Wrist-side housing and air cylinder of a tool changer, 600 a year. Datum: coupling face, heights up, angles from +x.

- From below: steel flange 117 x 9, scalloped to let the M10 heads pass, twelve M6x16 on a 102 mm circle from 15°, 4 mm dowel at 30°, 16 kN down. Two replaceable pins, radius 73, 20°/160°: collar 22 x 3, shank 16 up to 26, 7.3 kN each. Ten rubber sleeves, 16.8 mm squeezed into 16, with 18 mm bead, 7 high, radius 83: 40° to 120° by 20°, 220°, 240°, 260°, 300°, 320°; each from a G3/8 rim port.
- Inside: piston 90, rod 25, crown 8 high with its top at 43, stroke 20.5.
- Above: cover 110 at 43, 4 mm dowel at 165° and lock air at 280°, both radius 49.5. Plate at 49, six M10x55 on 125 mm from 0°, dowel 10 at 270°; M3 at (59.2, -10.9), (66.9, -13.0).
- Sides ±x: M5 at ±40, heights 14 and 30; 4 mm dowels at 22.
- Control ports G1/8; 7 bar.

One block serves as housing and cylinder, so the bore needs no liner or extra joint. It is 7075-T6, turned from bar; the flats are milled at 165 mm, the ports drilled in an indexing jig, and the anodised bore is the running face.

The piston's crown and stroke put the cylinder floor at 14.5 mm, 5.5 mm above the steel flange. That is enough for the rod seal's groove with about 1.2 mm on either side.

Lock air enters at 280° and rises through a 4 mm hole at radius 49.5, which leaves 2.5 mm of wall to the bore. Release air enters at 90° along the floor, its 5 mm duct reaching only 2 mm above it, to stay under the piston's seal.

The rubber sleeves' beads spring into grooves at the ends of their sockets. Over each pin a 6 mm hole lets a drift push a worn one out. The M10 heads sit 11.5 mm deep, which leaves 17.5 mm of bolt for the plate above.

The part in CadQuery (millimetres):

```python
"""Master body."""

import cadquery as cq
import math

M3, M5, M6, M10 = (3, 0.5), (5, 0.8), (6, 1), (10, 1.5)
G18, G38 = (9.728, 0.907), (16.662, 1.337)
TAP_DRILL = {M3: 2.5, M5: 4.2, M6: 5, G18: 8.8, G38: 15.081}
CLEAR = {M10: 11}
COUNTERBORE = {M10: 17.5}
EDGE, BREAK, FUNNEL = 0.3, 0.5, 1  # chamfers: small edges, holes and spigots, and the mouths of the pins' shank holes
SEAL_LEAD_R, SEAL_LEAD_H = 0.6, 1.2  # chamfer that an O-ring passes
BODY_D, ACROSS_FLATS, BODY_EDGE = 199, 165, 0.8
MASTER_H = 49
NOTCH_AT, NOTCH_W, NOTCH_H, NOTCH_DEEP = 270, 3.2, 5, 4
BOLT_R = 125 / 2
BOLT_AT = range(0, 360, 60)
DOWEL_D, DOWEL_L, DOWEL_AT = 10, 20, 270
BOLT_SEAT = 11.5
SLOT_AT = -15
PORT_AT = (220, 240, 260, 300, 320) + (40, 60, 80, 100, 120)
MASTER_PORT_Z = 34.5
PORT_MOUTH = 18.5
PORT_THREAD, PORT_DEEP = 11.5, 22
PASSAGE_R, PASSAGE_D = 83, 9
SOCKET_D = 16
SOCKET_H = 7
BEAD_D, BEAD_H, BEAD_ROOM = 18, 2.4, 0.3  # the rubber sleeve's bead springs into a groove at the socket's floor
LOCK_AT, CONTROL_MOUTH = 280, 12
UNLOCK_AT, UNLOCK_Z = 90, 14  # under the piston seal's lowest place
CONTROL_THREAD, CONTROL_DEEP, DUCT_D = 9, 13, 5
RISER_R, RISER_D = 49.5, 4
MODULE_Y, MODULE_ROWS, MODULE_PIN_ROW = 40, (14, 30), 22  # rows from the parting face
MODULE_THREAD, MODULE_PIN_D, MODULE_PIN_DEEP = 9, 4, 7
BORE_D = 90
ROD_D = 25
GLAND_PLAY = 0.2
STROKE = 15  # of the piston, until the lock grips the tool
SPARE = 5.5  # 1 for play and give under the clamp, 3 for wear, and the rest carries the piston past the place where it reads as locked
COVER_D = 110
COVER_SEAT = 6
RIM_H = 7.5
STOP_H = 0.5
BORE_TOP = MASTER_H - COVER_SEAT
FLOOR_Z = BORE_TOP - RIM_H - STOP_H - STROKE - SPARE
KEY_D = 4
KEY_L = 10
COVER_KEY_AT = 165
CAGE_KEY_AT = 30
ROD_SEAL = (ROD_D, 2.5, 2.05, 3.15)
FLANGE_D, FLANGE_H, CAGE_SCREW_SEAT, CAGE_SCREW_L = 117, 9, 6.5, 16
SCREW_R, SCREW_AT = 51, range(15, 360, 30)  # the steel flange's screws
PIN_R, PIN_AT = 73, (160, 20)  # not opposite, so that both land on the face of a tool plate that is turned round
COLLAR_D, COLLAR_H, SHANK_D, SHANK_END = 22, 3, 16, 26
DRIFT_D = 6  # a worn pin is driven out through this hole
COLLAR_SEAT_D, SHANK_HOLE_DEEP = COLLAR_D + 0.5, SHANK_END - COLLAR_H + 1
HOLDER_WALL = 2
HOLDER_SCREW_X, HOLDER_SCREW_Y, HOLDER_SCREW_L = (60, 68), 4.8, 8


def slope(angle):
    return math.tan(math.radians(angle))


def polar(r, angle):
    return r * math.cos(math.radians(angle)), r * math.sin(math.radians(angle))


def down(r, angles, z):
    """Places on a circle, for what goes in from above."""
    return [cq.Location((*polar(r, a), z)) for a in angles]


def up(r, angles, z):
    """Places on a circle, for what goes in from below."""
    return [cq.Location((*polar(r, a), z), (1, 0, 0), 180) for a in angles]


def radial(r, angles, z):
    """Places on a circle, with their z pointing outward."""
    return [
        cq.Location(cq.Plane(origin=(*polar(r, a), z), xDir=(*polar(1, a + 90), 0), normal=(*polar(1, a), 0)))
        for a in angles
    ]


def on_flats(z):
    """Places for a row of module holes on both flats."""
    return [
        place * cq.Location((y, 0, 0))
        for place in radial(ACROSS_FLATS / 2, (0, 180), z)
        for y in (-MODULE_Y, MODULE_Y)
    ]


def in_slot(x, y, z):
    """A place on axes turned by SLOT_AT."""
    return cq.Location((0, 0, 0), (0, 0, 1), SLOT_AT) * cq.Location((x, y, z))


def revolved(points):
    """Half a section, from (r, z) points, revolved about z."""
    return cq.Workplane("XZ").polyline(points).close().revolve(360, (0, 0, 0), (0, 1, 0))


def drill(places, *steps, mouth=None, point=140):
    """Holes along -z in steps of (diameter, depth), with a 90 degree mouth and the drill's point."""
    first, (last, deep) = steps[0][0], steps[-1]
    mouth = mouth or first + 2 * BREAK
    points, top = [(0, 0), (mouth / 2, 0)], (mouth - first) / 2
    for d, depth in steps:
        points += [(d / 2, -top), (d / 2, -depth)]
        top = depth
    points.append((0, -deep - last / 2 / slope(point / 2)))
    cutter = revolved(list(dict.fromkeys(points))).solids().val()
    return cq.Compound.makeCompound([cutter.moved(place) for place in places])


def tapped(thread, depth):
    """The steps of a blind thread: its tap drill goes two pitches deeper."""
    return (thread[0], depth), (TAP_DRILL[thread], depth + 2 * thread[1])


def reamer_drill(d):
    return round(d - 0.2, 1) if d <= 13 else d - 0.5


def reamed(d, depth):
    """The steps of a blind reamed hole: its drill goes 1.5 deeper."""
    return (d, depth), (reamer_drill(d), depth + 1.5)


def thread_for(length, thread):
    """How deep a hole is tapped for that length of screw."""
    return round(length + 2 * thread[1])


KEY_HOLE = KEY_D - 0.02
DOWEL_HOLE = DOWEL_D - 0.03
CAGE_THREAD = thread_for(CAGE_SCREW_L - (FLANGE_H - CAGE_SCREW_SEAT), M6)
HOLDER_THREAD = thread_for(HOLDER_SCREW_L - HOLDER_WALL, M3)
HOLDER_SCREW_SEATS = [in_slot(x, HOLDER_SCREW_Y, MASTER_H) for x in HOLDER_SCREW_X]
ROD_SEAL_Z = (FLANGE_H + FLOOR_Z) / 2
BEAD_GROOVE = BEAD_D + BEAD_ROOM, BEAD_H + BEAD_ROOM

GLAND_R = (ROD_D + GLAND_PLAY) / 2
MASTER_POCKET = [(FLANGE_D / 2 + BREAK, 0), (FLANGE_D / 2, BREAK), (FLANGE_D / 2, FLANGE_H),
                 (GLAND_R + EDGE, FLANGE_H), (GLAND_R, FLANGE_H + EDGE)]
MASTER_BORE = [(GLAND_R, FLOOR_Z - EDGE), (GLAND_R + EDGE, FLOOR_Z), (BORE_D / 2, FLOOR_Z),
               (BORE_D / 2, BORE_TOP - SEAL_LEAD_H), (BORE_D / 2 + SEAL_LEAD_R, BORE_TOP), (COVER_D / 2, BORE_TOP),
               (COVER_D / 2, MASTER_H - SEAL_LEAD_H), (COVER_D / 2 + SEAL_LEAD_R, MASTER_H)]
LOCK_DUCT_DEEP = BODY_D / 2 - RISER_R + 1
UNLOCK_DUCT_DEEP = (BODY_D - BORE_D) / 2 + DUCT_D

# A round with the two module flats
body = (
    cq.Workplane("XY")
    .circle(BODY_D / 2)
    .extrude(MASTER_H)
    .intersect(cq.Workplane("XY").box(ACROSS_FLATS, 2 * BODY_D, 4 * MASTER_H))
    .faces("|Z")
    .edges()
    .chamfer(BODY_EDGE)
)

# Pass-through ports, module holes and notch
body = body.cut(
    drill(radial(BODY_D / 2, PORT_AT, MASTER_PORT_Z),
          (G38[0], PORT_THREAD), (TAP_DRILL[G38], PORT_DEEP), mouth=PORT_MOUTH, point=118)
)
body = body.cut(drill(up(PASSAGE_R, PORT_AT, 0), (PASSAGE_D, MASTER_PORT_Z), mouth=PASSAGE_D))
for row in MODULE_ROWS:
    body = body.cut(drill(on_flats(row), *tapped(M5, MODULE_THREAD)))
body = body.cut(drill(on_flats(MODULE_PIN_ROW), *reamed(MODULE_PIN_D, MODULE_PIN_DEEP)))
body = body.cut(
    cq.Workplane("XY")
    .polarArray(BODY_D / 2, NOTCH_AT, 360, 1)
    .slot2D(2 * NOTCH_DEEP, NOTCH_W)
    .extrude(NOTCH_H)
)

# Flange pocket, gland and cylinder bore, with the rod seal's groove
body = body.cut(revolved([(0, 0), *MASTER_POCKET, *MASTER_BORE, (0, MASTER_H)]))
seal_bore, _, seal_depth, seal_width = ROD_SEAL
body = body.cut(
    cq.Workplane("XY", origin=(0, 0, ROD_SEAL_Z - seal_width / 2))
    .circle(seal_bore / 2 + seal_depth)
    .extrude(seal_width)
)

body = body.cut(drill(up(PASSAGE_R, PORT_AT, 0), (SOCKET_D, SOCKET_H), point=180))
body = body.cut(
    cq.Workplane("XY", origin=(0, 0, SOCKET_H - BEAD_GROOVE[1]))
    .pushPoints([polar(PASSAGE_R, a) for a in PORT_AT])
    .circle(BEAD_GROOVE[0] / 2)
    .extrude(BEAD_GROOVE[1])
)
body = body.cut(
    drill(up(BOLT_R, BOLT_AT, 0),
          (COUNTERBORE[M10], BOLT_SEAT), (CLEAR[M10], MASTER_H), mouth=COUNTERBORE[M10])
)
body = body.cut(drill(up(SCREW_R, SCREW_AT, FLANGE_H), *tapped(M6, CAGE_THREAD)))
body = body.cut(
    drill(up(SCREW_R, [CAGE_KEY_AT], FLANGE_H) + down(RISER_R, [COVER_KEY_AT], BORE_TOP),
          *reamed(KEY_HOLE, KEY_L / 2))
)
body = body.cut(drill(up(PIN_R, PIN_AT, 0), (COLLAR_SEAT_D, COLLAR_H), point=180))
body = body.cut(
    drill(up(PIN_R, PIN_AT, COLLAR_H), *reamed(SHANK_D, SHANK_HOLE_DEEP), mouth=SHANK_D + 2 * FUNNEL)
)
body = body.cut(drill(down(PIN_R, PIN_AT, MASTER_H), (DRIFT_D, MASTER_H - SHANK_END)))
body = body.cut(drill(down(BOLT_R, [DOWEL_AT], MASTER_H), *reamed(DOWEL_HOLE, DOWEL_L / 2)))
body = body.cut(drill(HOLDER_SCREW_SEATS, *tapped(M3, HOLDER_THREAD)))

# Lock air rises to the top of the piston; unlock air comes in along the floor.
for angle, z, deep in (LOCK_AT, MASTER_PORT_Z, LOCK_DUCT_DEEP), (UNLOCK_AT, UNLOCK_Z, UNLOCK_DUCT_DEEP):
    place = radial(BODY_D / 2, [angle], z)
    body = body.cut(
        drill(place, (G18[0], CONTROL_THREAD), (TAP_DRILL[G18], CONTROL_DEEP), mouth=CONTROL_MOUTH, point=118)
    )
    body = body.cut(drill(place, (DUCT_D, deep), point=118))
body = body.cut(drill(down(RISER_R, [LOCK_AT], BORE_TOP), (RISER_D, BORE_TOP - MASTER_PORT_Z)))

result = body
```
